Each feeder has two toothed wheels, and each wheel turns on one of these screws: 600,000 a year. Measure from the seat where the screw meets its steel post.

Behind the seat is an M3 thread, 5 mm deep. In front, the wheel's two ball bearings, of 4 mm bore, fill 7.9 mm with the land between them. The screw must hold the wheel on with 0.3 mm of end float, and never clamp the bearings. Their inner rings are 5 mm outside.

The head lies partly in a recess of the wheel, 8.6 mm across. On one of the two wheels it also stands in a 7.1 mm socket of the cover, from 10.2 to 11.7 mm in front of the seat, where the room ends. The pinch and feed together push sideways with 74 N, 6.85 mm in front of the seat. It is fitted from the front with a key.

A shoulder screw sets the float by itself: 8.2 mm of shoulder over 7.9 mm of bearings leaves 0.3 mm, with nothing to adjust. The shoulder is 3.99 mm, to slide into the bearings.

At this number it is cold formed from 304 stainless steel, with a rolled thread. Shoulder, head seat and neck are then ground in one plunge, so that the length that matters is held.

The head is 7 mm across and, with its step, 3.3 mm high, long enough to stand in the cover's socket. A 5 mm step under it, 0.3 mm high, touches only the bearing's inner ring. A 2.5 mm hexagon, 2 mm deep, takes the key.

Sideways load gives 74 × 6.85 = 507 N·mm at the seat. About 0.65 kN of tightening force keeps the shoulder from lifting there, so that the thread is spared the bending. The first 1 mm behind the shoulder is a neck 2.2 mm thick, and 3 mm of thread follows. A plain run-out, 2.7 mm thick, would keep the shoulder off its seat: the post's thread starts right at the seat and leaves only about 2.5 mm between its crests. At 0.65 kN the neck is pulled with 171 MPa, which cold-formed 304 bears.

CAD program (CadQuery, mm):

```python
"""Axle screw. Z = 0 is the shoulder's end; the thread points to +Z."""

import math

import cadquery as cq

BEARING = (4, 8, 3)
END_FLOAT = 0.3
LAND_W = 1.9
SEAT_L = 2 * BEARING[2] + LAND_W
HEAD_D, HEAD_H, SEAT_D, SEAT_H, KEY, KEY_DEPTH = 7, 3.3, 5, 0.3, 2.5, 2
SHOULDER_D, SHOULDER_L, THREAD_D, THREAD_L = BEARING[0] - 0.01, SEAT_L + END_FLOAT, 3, 4  # the head never clamps the bearings
PITCH = 0.5
NECK_D, NECK_L = 2.2, 2 * PITCH  # thinner than the core of the post's thread, so that the shoulder seats

screw = (
    cq.Workplane("XY", origin=(0, 0, -SHOULDER_L - HEAD_H))
    .circle(HEAD_D / 2)
    .extrude(HEAD_H - SEAT_H)
    .edges("%CIRCLE")
    .chamfer(0.3)
    .faces(">Z")
    .workplane()
    .circle(SEAT_D / 2)
    .extrude(SEAT_H)
    .faces(">Z")
    .workplane()
    .circle(SHOULDER_D / 2)
    .extrude(SHOULDER_L)
    .faces(">Z")
    .workplane()
    .circle(NECK_D / 2)
    .extrude(NECK_L)
    .faces(">Z")
    .workplane()
    .circle(THREAD_D / 2)
    .extrude(THREAD_L - NECK_L)
    .faces(">Z")
    .edges()
    .chamfer(0.4)
)

key = (
    cq.Workplane("XY", origin=(0, 0, -SHOULDER_L - HEAD_H))
    .polygon(6, KEY / math.cos(math.pi / 6))
    .extrude(KEY_DEPTH)
)

result = screw.cut(key)
```
